Warm, filtered air leaves a robot vacuum's blower through a level spout and has to reach slots in the side of the shell. The spout is 18 × 14 mm outside with 1.5 mm corners, and at least 5 mm of it is free to grip. Measured along its axis from its end, the shell's wall crosses obliquely, from 109 mm on one side to 116 mm on the other. A wheel housing stands 11.7 mm beside the axis about 50 mm along, and the dust bin's bay 12.6 mm beside it on the other side, 94 mm along. On that side the blower's round housing also bulges out beside the spout's root: 10.6 mm from the axis it reaches to 4.7 mm behind the spout's end. A rib can support the duct 72 mm along, 9.5 mm below the axis. The duct should slow the air for low noise, and fit without tools. Yearly need: 100,000.

The lane is straight but narrow, so the duct is a straight rectangular tube that widens as far as the neighbours allow. I mould it in ABS, which copes with slightly warm air.

It is 112 mm long on the wheel's side and 119 mm on the bin's. The first 5 mm are a socket of 18.02 × 14.02 mm that tapers by 0.6 degree, so it tightens as it is pushed on. Its rim meets the blower's housing 0.3 mm early, which leaves a grip of 4.7 mm. The tube ends about 2 mm short of the shell over its whole width. It cannot creep off that grip, so no clip or screw is needed.

The end is cut aslant by 16.5 degrees, to follow the shell. A square end, 112 mm long all round, would stand 2 mm from the shell on one side and 9 mm on the other: 5.5 mm on average round a bore edge of 70 mm, or 385 mm² open to the inside of the robot, more than the bore itself. A foam ring 3 mm thick and as wide as the wall, glued to the slanting end, is squeezed to about 2 mm and closes the gap that remains. The shell comes down past this ring, so I ask its designer for a 1.2 mm chamfer inside its lower edge, which leads it over the foam. A duct put on the wrong way round shows at once: its longer side stands 5 mm in the shell's way.

Behind the socket's shoulder the bore grows from 17.2 × 13.2 to 19.5 × 15.5 mm. That is 302 / 227 = 1.3 times the area, so the air leaves about a quarter slower. The same 0.6 degree is the draft for the long core. A short core forms the socket, and the two meet at the shoulder. The outside widens in step, which keeps the wall near 2 mm, and at most 11.8 mm lies to each side of the axis.

The model, in CadQuery:

```python
"""Exhaust duct. A diffuser along z, pushed onto the blower's spout; the shell's wall keeps it on.

z = 0 is the socket's mouth, about 5 mm behind the spout's end.
"""

import cadquery as cq

DEEP_DRAFT = 0.6
SPOUT_WIDE = 18.0
SPOUT_HIGH = 14.0
SPOUT_GRIP = 5.0
EXHAUST_LONG, DUCT_WALL = 115.5, 1.6  # length on the axis
EXHAUST_SLANT = 16.5  # the end follows the shell; the longer side, at -x, lies toward the dust bin


def prism(long, wide, radius, z0, z1, draft):
    """A rounded rectangle at z0, extruded to z1; its sides lean in toward z1 by the draft."""
    sketch = cq.Sketch().rect(long, wide).vertices().fillet(radius).reset()
    return cq.Workplane("XY", origin=(0, 0, z0)).placeSketch(sketch).extrude(z1 - z0, taper=draft)


duct = prism(SPOUT_WIDE + 2 * DUCT_WALL, SPOUT_HIGH + 2 * DUCT_WALL, 3, 0, EXHAUST_LONG + 5, -DEEP_DRAFT)
duct = duct.cut(prism(SPOUT_WIDE + 0.02, SPOUT_HIGH + 0.02, 1.5, 0, SPOUT_GRIP, DEEP_DRAFT))
duct = duct.cut(prism(SPOUT_WIDE - 0.8, SPOUT_HIGH - 0.8, 1.2, SPOUT_GRIP, EXHAUST_LONG + 5, -DEEP_DRAFT))

# seat of the foam ring
seat = (
    cq.Workplane("XY", origin=(0, 0, EXHAUST_LONG))
    .transformed(rotate=(0, EXHAUST_SLANT, 0))
    .rect(40, 40)
    .extrude(20)
)

result = duct.cut(seat)
```
